The last pinion of a steering servo drives the output gear and sees the highest tooth load of all its pinions. Heights in mm, from the face on which it rests.
- Output gear: module 0.5, 32 teeth, 20°, shift -0.35, axis 11 away, teeth from -0.05 to 3.45.
- Tangential force at stall: 196 N, in both directions.
- A wheel 2 thick sits round the pinion's upper end and drives it with about 0.6 N m. Its hole can be cut to suit. It overlaps the output gear and must clear it by 0.35.
- The pinion turns on a fixed, hardened 1.97 shaft at up to 530 rpm, greased.
- A stationary face at 5.95 limits its height; allow 0.15 of float.
- A sleeve of radius 5 turns 9 from its axis.
- 5,000 a year.

Eleven millimetres between centres leave 12 teeth for the pinion. So few teeth would be weak at the root, so they are shifted out by 0.35. The tip radius becomes 3.68 mm, which passes the neighbouring sleeve by 0.32 mm.

Stress at the root is about 196 / (3.45 x 0.5 x 0.35) = 325 MPa, reversing with every steering move. Case-hardened 16MnCr5 gives a tough core and a hard flank.

The full teeth are 3.8 mm long, which lifts the wheel 0.35 mm clear of the output gear. Beyond them the same teeth run on for 2 mm, turned down to 6.2 mm across. The wheel is pressed on this toothed stub and stops at the shoulder, so teeth carry the 0.6 N m. One pass of the hob cuts both lengths.

The total is 5.8 mm, leaving the float. The bore is reamed to 2 mm, 0.03 mm over the shaft, and chamfered at both ends.

The model, in build123d:

```python
"""Third pinion, drawn upside down: z = 0 is the end of the toothed stub, its upper end in the servo. It rests on the face at z = 5.8."""

import math
from build123d import *

SHIFT, BACKLASH, PRESSURE_ANGLE = 0.35, 0.02, 20
LAST_PINION = (0.5, 12, SHIFT)
BORE_D = 2
EDGE_BREAK = 0.1
STUB_CHAMFER = 0.2
THIRD_FACE = 2
THIRD_PINION = (LAST_PINION, 3.8, 6.2, THIRD_FACE, 5.5)
UP = (Align.CENTER, Align.CENTER, Align.MIN)
DOWN = (Align.CENTER, Align.CENTER, Align.MAX)


def polar(radius, angle):
    return radius * math.cos(angle), radius * math.sin(angle)


def tip_radius(gear):
    module, teeth, shift = gear
    return module * (teeth / 2 + 1 + shift)


def half_tooth(gear, radius, backlash):
    """Half the angle that an involute tooth covers at this radius."""
    module, teeth, shift = gear
    alpha, pitch = math.radians(PRESSURE_ANGLE), module * teeth / 2
    involute = lambda angle: math.tan(angle) - angle
    thickness = module * (math.pi / 2 + 2 * shift * math.tan(alpha)) - backlash
    return thickness / (2 * pitch) + involute(alpha) - involute(math.acos(min(pitch * math.cos(alpha) / radius, 1)))


def gear_outline(gear, backlash=BACKLASH):
    """Spur teeth, the first on +X."""
    module, teeth, _ = gear
    tip, step = tip_radius(gear), 2 * math.pi / teeth
    root = tip - 2.25 * module
    flank = [(r, half_tooth(gear, r, backlash)) for r in (root, (root + tip) / 2, tip)]
    arcs = []
    for middle in (k * step for k in range(teeth)):
        arcs += [[polar(r, middle - half) for r, half in flank],
                 [polar(tip, middle + side * flank[-1][1]) for side in (-1, 0, 1)],
                 [polar(r, middle + half) for r, half in reversed(flank)],
                 [polar(root, middle + turn) for turn in (flank[0][1], step / 2, step - flank[0][1])]]
    return Face(Wire([Edge.make_three_point_arc(*points) for points in arcs]))


def bore_through(length, mouth=EDGE_BREAK):
    """The bore of a pinion or bush, with a chamfer at each end."""
    with BuildPart() as bore:
        Cylinder(BORE_D / 2, length, align=UP)
        Cone(BORE_D / 2 + mouth, BORE_D / 2, mouth, align=UP)
        with Locations((0, 0, length)):
            Cone(BORE_D / 2, BORE_D / 2 + mouth, mouth, align=DOWN)
    return bore.part


pinion = THIRD_PINION

gear, face, stub_d, stub_l, _ = pinion
with BuildPart() as part:
    extrude(gear_outline(gear), amount=stub_l + face)
    with BuildSketch(Plane.XZ):
        Polygon((stub_d / 2 - STUB_CHAMFER, 0), (stub_d, 0), (stub_d, stub_l), (stub_d / 2, stub_l), (stub_d / 2, STUB_CHAMFER), align=None)
    revolve(axis=Axis.Z, mode=Mode.SUBTRACT)
    add(bore_through(stub_l + face), mode=Mode.SUBTRACT)

result = part.part
```
